- Inside knob of a glass shower door: a wet hand pulls the door shut with it. It also clamps one end of the outside handle through the glass.
- Datum: the knob's seat on its soft washer. The washer is 18 mm across and 2 mm thick when free.
- The stack is washer, 6 mm glass and a second washer, then the flat flange of a brass insert tapped M6. The washers' sleeves leave a 9.2 mm bore.
- Each washer must end up 1.6 mm thick, however hard the knob is tightened.
- An M6 x 20 stud joins knob and insert, 10 mm in each.
- It may stand out 35 mm at most, since it narrows the way in when the door is open.
- No tool marks on the visible end. Chrome look, constant wetting. 20,000 a year.

This is a round part with a thread and a bright finish, so it is turned from brass bar and chrome plated.

The washers' squeeze mustn't depend on the fitter's hand. A 9 mm spigot therefore passes through the glass and seats on the insert's flange. Its length is 6 + 2 x 1.6 = 9.2 mm, which squeezes each 2 mm washer by 20 per cent and then stops.

The spigot is tapped M6 from its end, 11.6 mm deep for 10 mm of stud, with drill room beyond the thread. The head is 18 mm across, like the washer, and 28 mm long, enough to grasp within the 35 mm allowed. Its end has a 1 mm chamfer.

Wet fingers can't tighten a smooth cylinder, and flats would show. A 3 mm cross hole, 5 mm from the washer, takes a pin as a lever instead.

CAD program (CadQuery, mm):

```python
"""Long knob."""

from math import radians, tan
import cadquery as cq

GLASS_T = 6
GASKET_SET = 1.6
POST_D = 18
LONG_KNOB = 28
KNOB_CHAMFER = 1
TOMMY_D, TOMMY_L, TOMMY_Z = 3, 4, 5  # a pin in this hole draws the knob tight
SPIGOT_D, LEAD_IN, ROOT_R = 9, 0.5, 0.4
SPIGOT_L = GLASS_T + 2 * GASKET_SET  # the knob seats on the insert's flange, which sets the squeeze
STUD_D = 6
STUD_CORE = 5
STUD_MOUTH = 6.4
KNOB_TAP = 11.6
KNOB_DRILL = 13.2


def drilled(d, depth, point=118):
    """A blind hole from z = 0 downward, ending in the drill's point."""
    tip = d / 2 / tan(radians(point / 2))
    return (
        cq.Workplane("XZ")
        .polyline([(0, 0), (d / 2, 0), (d / 2, -depth), (0, -depth - tip)])
        .close()
        .revolve(360, (0, 0, 0), (0, 1, 0))
    )


length = LONG_KNOB

stud_hole = (
    drilled(STUD_CORE, KNOB_DRILL, 140)
    .rotate((0, 0, 0), (1, 0, 0), 180)
    .translate((0, 0, -SPIGOT_L))
)
tommy_hole = (
    drilled(TOMMY_D, TOMMY_L)
    .rotate((0, 0, 0), (1, 0, 0), 90)
    .translate((0, -POST_D / 2, TOMMY_Z))
)

result = (
    cq.Workplane("XY")
    .circle(POST_D / 2)
    .extrude(length)
    .faces("<Z")
    .workplane()
    .circle(SPIGOT_D / 2)
    .extrude(SPIGOT_L)
    .edges(
        cq.selectors.BoxSelector(
            (-SPIGOT_D, -SPIGOT_D, -1), (SPIGOT_D - 1, SPIGOT_D - 1, 1), boundingbox=True
        )
    )
    .fillet(ROOT_R)
    .faces(">Z")
    .edges()
    .chamfer(KNOB_CHAMFER)
    .faces("<Z")
    .edges()
    .chamfer(LEAD_IN)
    .faces("<Z")
    .workplane()
    .cskHole(STUD_D, STUD_MOUTH, 90, depth=KNOB_TAP)
    .cut(stud_hole)
    .cut(tommy_hole)
)
```
